- Plate under the right foot of a walking exoskeleton; 80 a year.
- Datum: the ankle axis and the foot's centre line. The plate's top is 58 mm below the axis and the floor 72 mm, of which rubber takes 4 mm.
- Ankle bracket: stands on the plate's top outside the foot, 58 to 90 mm from the centre line, from 30 mm ahead to 39 mm behind. Four M5 threads, 10 mm deep, lie 23 mm ahead and 32.5 mm behind, at 70.5 and 83 mm out. Its skirt hangs 12 mm down beside the plate's edge, from 90 mm out.
- Ankle block: acetal, slides fore and aft on the plate's top inside the bracket, between 16 mm ahead and 26 mm behind, 65 to 86 mm out.
- Heel cup: inner walls 44 mm either side. M4 screws enter sideways, 5 mm below the top: outer side 43 ahead and 47 behind; inner side 40 and 11 ahead, 18 and 47 behind.
- Toe tread: 80 mm wide, 140 to 172 mm ahead.
- Loads: 1,000 N standing; 135 Nm between ankle and toe tread.
- It swings with every step, so mass counts.

The ankle's 135 Nm enters through a tab beside the foot and twists the tab's root. Over 69 by 10 mm that is about 65 MPa of shear, more in the corner, so the plate is milled from 7075 and the front corner gets a 10 mm radius.

The plate is 274 mm long, 110 mm wide at the ball of the foot and 88 mm at the heel, where the cup's walls fit its edges.

Six pockets under the plate save mass and leave a 2.5 mm skin. A 6 mm rib runs down the middle and another crosses above the toe tread. The stretch from 88 mm ahead to 14 mm behind the ankle stays solid, since most of the tab joins there. Where the solid part ends, 865 N at the toe tread gives about 105 MPa.

The M5 screws are sunk from below, so the rubber lies flat over them. The side threads are 9 mm deep. Hard anodising protects the plate from wear.

CAD program (CadQuery, mm):

```python
"""Right footplate.

The origin lies on the ankle axis, 61 mm outside the foot's centre line: x ahead, y up, z outward.
The left plate is drawn first, with x to the rear, and then mirrored.
"""

import cadquery as cq

ANKLE_HEIGHT = 72
PITCH = {3: 0.5, 4: 0.7, 5: 0.8, 6: 1.0, 8: 0.75, 10: 1.5}
CLEARANCE = {3: 3.4, 4: 4.5, 5: 5.5, 6: 6.6}
SUNK_HEAD = 2.24
ANKLE_X = (-30, 39)
SKIRT_Z = 29
TOE_X, HEEL_X, FOOT_W, HEEL_W, FOOT_Z, FOOT_T, SOLE_T, TREAD_T = -192, 82, 110, 88, -61, 10, 2, 2
FOOT_TOP = FOOT_T + SOLE_T + TREAD_T - ANKLE_HEIGHT
FOOT_SKIN, FOOT_POCKETS = 2.5, [(-184, -159, 30), (-153, -88, 42), (14, 72, 30)]  # from x, to x, reach from the middle
FOOT_ROOT_R = 10
HEEL_SCREW_X = {1: (-43, 47), -1: (-40, -11, 18, 47)}
FOOT_SCREW_X = (-23, 32.5)
FOOT_SCREW_Z = (9.5, 22)

FOOT_SCREWS = [(x, z) for x in FOOT_SCREW_X for z in FOOT_SCREW_Z]


def outline(points):
    """A face through (x, y) corners; a third number rounds that corner."""
    face = cq.Sketch().polygon([p[:2] for p in points + points[:1]])
    for x, y, radius in points:
        face = face.reset().vertices(cq.NearestToPointSelector((x, y, 0))).fillet(radius)
    return face.reset()


def plan(y):
    """The level plane at height y. Its axes are x and z, and it faces down."""
    return cq.Workplane("XZ", origin=(0, y, 0))


def foot_outline():
    heel, fore = HEEL_W / 2, FOOT_W / 2
    return outline([(TOE_X, FOOT_Z - fore, 40), (-100, FOOT_Z - fore, 100), (-60, FOOT_Z - heel, 60), (HEEL_X, FOOT_Z - heel, 28),
                    (HEEL_X, FOOT_Z + heel, 28), (ANKLE_X[1], FOOT_Z + heel, 3.5), (ANKLE_X[1], SKIRT_Z, 1), (ANKLE_X[0], SKIRT_Z, 1),
                    (ANKLE_X[0], FOOT_Z + heel, FOOT_ROOT_R), (-60, FOOT_Z + heel, 60), (-100, FOOT_Z + fore, 100), (TOE_X, FOOT_Z + fore, 50)])


def make_left_footplate():
    plate = plan(FOOT_TOP).placeSketch(foot_outline()).extrude(FOOT_T)

    # pockets between ribs, in the underside, which the rubber sole covers
    for x0, x1, reach in FOOT_POCKETS:
        for s in (-1, 1):
            pocket = (
                plan(FOOT_TOP - FOOT_SKIN)
                .center((x0 + x1) / 2, FOOT_Z + s * (3 + reach) / 2)
                .rect(x1 - x0, reach - 3)
                .extrude(FOOT_T)
                .edges("|Y")
                .fillet(12)
            )
            plate = plate.cut(pocket)

    # countersunk M5 screws, from below
    plate = (
        plate.copyWorkplane(plan(FOOT_TOP - FOOT_T))
        .pushPoints(FOOT_SCREWS)
        .cskHole(CLEARANCE[5], SUNK_HEAD * 5, 90)
    )

    # tapped M4 holes in both sides of the heel
    for s in (-1, 1):
        side = cq.Plane(
            origin=(0, FOOT_TOP - FOOT_T / 2, FOOT_Z + s * HEEL_W / 2),
            xDir=(1, 0, 0),
            normal=(0, 0, s),
        )
        plate = (
            plate.copyWorkplane(cq.Workplane(side))
            .pushPoints([(x, 0) for x in HEEL_SCREW_X[s]])
            .cboreHole(round(4 - PITCH[4], 1), 4, 9, 9 + 3 * PITCH[4])
        )
    return plate


left = make_left_footplate()

result = left.mirror("YZ")
```
